- Closes the outer side of a joint's strain wave reducer and carries its fast shaft. 60 a year.
- Datum: outer face of the reducer's fixed ring, z = 0, outward positive.
- Ring: 70 mm outside, twelve 3.5 mm holes on a 62 mm circle, with M3 threads in the housing behind. The housing's collar ends at z −3.5.
- A 54 × 1 mm O-ring seals on the ring's face.
- Shaft bearings: two of 10 × 22 × 6, at z 5.5 to 11.5 and 12.5 to 18.5. The outer one locates the shaft, the inner one floats. 2,560 rpm.
- Turning parts inside: 50.4 mm across up to z 0, 21 mm across up to z 4.7.
- A drum pulley turns over it: 70 mm bore from z 4.5, web at z 19.5. Belt centred at z 13, pulling 30 N plus pretension.
- At the knees a wheel of 79 mm bore turns round it, from z −6 to 4.
- Grease inside, dry hall outside.

Everything here is round and has to share one axis, so the cover is turned from 6061 bar and then drilled.

A short skirt, bored 70 mm, centres it on the reducer's ring. It stops 0.3 mm above the housing's collar, so the screws clamp the ring and not the collar. The flange is 3 mm thick under the twelve heads, which stay inside the pulley's bore.

A 30 mm tower rises into the drum and puts both bearings under the belt, so its pull falls between them. The outer seat is 21.99 mm, a light press that locates the shaft. The inner seat is 22.01 mm with 0.1 mm of end room, so that bearing floats. A rib of 19.4 mm bore parts them. The tower ends 1 mm below the pulley's web.

The O-ring lies in a step 0.8 mm deep, which squeezes its 1 mm cord by a fifth. Inside, a 53 mm recess clears the turning parts.

The model, in CadQuery:

```python
"""Input cover. z points outward, and the outer face of the reducer's ring, the brief's datum, lies at z = 24.5 (SPLINE_TOP)."""

import cadquery as cq

CLEAR = {3: 3.4, 4: 4.5, 5: 5.5, 6: 6.6, 8: 9}
LEAD_IN = 0.5
RACE_PRESS = 0.01
BODY_R, BODY_Z, COLLAR_Z = 39, 17, 21
SPLINE_D, SPLINE_W, SPLINE_BOLTS, SPLINE_PCD = 70, 7.5, 12, 62  # strain wave cup set, size 20
SPLINE_TOP = BODY_Z + SPLINE_W
CUP_ROOM = 53
SEAL_STEP = 0.8
SEAL_ROOM = 56.4
BALL_OD = 22
BALL_W = 6
BALL_Z = (30, 37)
BALL_FLOAT = 0.1
COVER_Z, COVER_TOP = 27.5, BALL_Z[1] + BALL_W

RACE_R, LOOSE_RACE_R, LOOSE_RACE_Z = (BALL_OD - RACE_PRESS) / 2, (BALL_OD + RACE_PRESS) / 2, BALL_Z[0] + BALL_W + BALL_FLOAT
INPUT_COVER = [(SPLINE_D / 2 + LEAD_IN, COLLAR_Z + 0.3), (BODY_R - 0.5, COLLAR_Z + 0.3), (BODY_R - 0.5, COVER_Z - 0.5), (BODY_R - 1, COVER_Z), (27.5, COVER_Z), (27.5, 29), (17, 29), (15, 31),
               (15, COVER_TOP), (RACE_R + LEAD_IN, COVER_TOP), (RACE_R, COVER_TOP - LEAD_IN), (RACE_R, BALL_Z[1]), (9.7, BALL_Z[1]), (9.7, LOOSE_RACE_Z), (LOOSE_RACE_R, LOOSE_RACE_Z),
               (LOOSE_RACE_R, BALL_Z[0]), (12, BALL_Z[0] - 1), (12, 26), (CUP_ROOM / 2, 26), (CUP_ROOM / 2, SPLINE_TOP + SEAL_STEP), (SEAL_ROOM / 2, SPLINE_TOP + SEAL_STEP), (SEAL_ROOM / 2, SPLINE_TOP),
               (SPLINE_D / 2, SPLINE_TOP), (SPLINE_D / 2, COLLAR_Z + 0.3 + LEAD_IN)]

bolt_holes = (
    cq.Workplane("XY", origin=(0, 0, SPLINE_TOP))
    .polarArray(SPLINE_PCD / 2, 0, 360, SPLINE_BOLTS)
    .circle(CLEAR[3] / 2)
    .extrude(COVER_Z - SPLINE_TOP)
)

result = (
    cq.Workplane("XZ")
    .polyline(INPUT_COVER)
    .close()
    .revolve(360, (0, 0, 0), (0, 1, 0))
    .cut(bolt_holes)
)
```
